Each coil of a dry-type transformer stands on two supports, one in front of its limb and one behind, and this is that support. It rests on the upper edge of a steel clamp 4.76 mm thick, whose inner face is 97 mm from the limb's axis; a tie plate lies flush with that face, and the coil's underside is 13 mm above the edge. The coil's bore reaches 100 mm from the axis toward the clamp and 45 mm to each side, and the coil is 198 mm wide. Air enters the coil through ducts 86 mm wide that begin 121 mm from the axis and must stay open. Rubber cushions above press the coil down with up to an estimated 4.5 kN, so with the coil's weight allow 2.5 kN on each support. The clamp is earthed, and the insulation system is class F, 155 °C. Make 3,600 a year.

A live coil has to stand on the narrow edge of an earthed plate, so the support is an insulating bar: GPO-3 laminate in a grade rated for 155 °C, sawn from strip. Its height of 13 mm fills the gap between clamp and coil.

The length of 150 mm takes it 30 mm past the bore on each side. There it lies under the coil's solid sides over its full width, instead of carrying only the end wall of the bore.

It is 8 mm wide. With its inner face against the tie plate it reaches 105 mm from the axis. That covers the clamp's edge and 5 mm of the coil beyond the bore, and stays 16 mm clear of the first air duct.

The clamp's edge is the smaller bearing face: 2,500 / (150 x 4.76) = 3.5 MPa, which the laminate bears easily. The section is a plain rectangle, so sawing to length finishes it.

The part in CadQuery (millimetres):

```python
"""Coil sill. Lies on a lower clamp's edge, and carries one end of a coil on both sides of its limb.
The origin is the middle of its underside, 101 mm from the limb's axis; x runs along the clamp and z up."""

import cadquery as cq

LINER = 1
FOOT_H = 57
LIMB = 86
WINDOW_H = 358
CORE_H = WINDOW_H + 2 * LIMB
CORE_Z = FOOT_H + LINER
MID_Z = CORE_Z + CORE_H / 2
SILL_L, SILL_W = 150, 8
CLAMP_H = 86
COIL_H = 334
COIL_Z = MID_Z - COIL_H / 2
SILL_H = COIL_Z - FOOT_H - CLAMP_H

length = SILL_L
width = SILL_W
thickness = SILL_H

plate = cq.Workplane("XY").rect(length, width).extrude(thickness)

result = plate
```
